Two steel channel rails carry the rollers of a conveyor, and three of these pieces tie them together from below. That makes 360 a year.

Datum is the underside of the rails, at mid-width. The rails' inner faces are 698.5 mm apart, and their flanges reach out to 796.5 mm overall. A chain guard's floor lies level with the underside of the rails, so nothing may rise above that plane. Below it there is 100 mm of room.

The roller load acts on the webs, while the legs' centre line is about 29 mm further out. With 7 kN on a leg, that twists a rail with 200 N m, which this piece must resist.

A 5 mm cable runs along one of the three on five clips. Their 1/4-20 screws are 140 mm apart, centred, 36 mm below the datum. I'd like all three pieces to be the same.

The twist makes this a beam, so the piece needs depth where there is room: below the rails. I fold 5 mm mild steel into an angle. Its 32 mm flange lies flat under both rails and gives length for weld; its web hangs to 82.5 mm. The web alone has a section modulus of 5 x 82.5² / 6 = 5,670 mm³, so 200 N m gives 35 MPa.

The length is 796.5 mm, out to the toes of both rails, so each flange is supported over its full width. A 45 degree cut of 38 mm takes off each hanging corner at the outside of the bed. The cut ends before the inner edge of the rail, so the web has full depth across the span.

Five holes tapped 1/4-20 take the clip screws, with almost four turns of thread in 5 mm. All three pieces get them, so there is one part to cut and no wrong one to fit.

The part in build123d (millimetres):

```python
"""Crossmember. The heel runs along x; the flange lies under the rails toward +y, the web hangs down."""

from build123d import *

INCH = 25.4
NX = (-1, 0, 0)
PY = (0, 1, 0)
NY = (0, -1, 0)
BETWEEN_RAILS = 27.5 * INCH
WEB_X = BETWEEN_RAILS / 2
RAIL_FLANGE = 49
TOE_X = WEB_X + RAIL_FLANGE
SCREW_D = INCH / 4
PLATE = 5
CROSS_DEPTH, CROSS_CHAMFER = 3.25 * INCH, 1.5 * INCH
CROSS_FLANGE = 32
SENSOR_CLIPS = 5
SENSOR_CLIP_PITCH = 140
SENSOR_CLIP_XS = [(SENSOR_CLIPS // 2 - i) * SENSOR_CLIP_PITCH for i in range(SENSOR_CLIPS)]  # of the clip screws, the same in all three pieces
CLIP_DROP = 36


def facing(point, way):
    """A place at point whose z points that way."""
    return Plane(origin=point, z_dir=way).location


def folded_section(foot, rise, t):
    """Sheet with one square bend, inside radius t. The heel is at the origin, the foot runs to +x, the wall to +y."""
    with BuildSketch(mode=Mode.PRIVATE) as section:
        with Locations((2 * t, 2 * t)):
            Circle(2 * t)
            Circle(t, mode=Mode.SUBTRACT)
        Rectangle(2 * t, 2 * t, align=Align.MIN, mode=Mode.INTERSECT)
        with Locations((0, 2 * t)):
            Rectangle(t, rise - 2 * t, align=Align.MIN)
        if foot > 2 * t:
            with Locations((2 * t, 0)):
                Rectangle(foot - 2 * t, t, align=Align.MIN)
    return section.sketch


with BuildPart() as member:
    extrude(Plane((0, 0, 0), PY, NX) * folded_section(CROSS_FLANGE, CROSS_DEPTH, PLATE), amount=TOE_X, both=True)
    chamfer(member.edges().filter_by(Axis.Y).group_by(Axis.Z)[0], CROSS_CHAMFER)
    with Locations(*[facing((x, 0, -CLIP_DROP), NY) for x in SENSOR_CLIP_XS]):  # tapped 1/4-20 for cable clips
        Hole(SCREW_D / 2, PLATE)

result = member.part
```
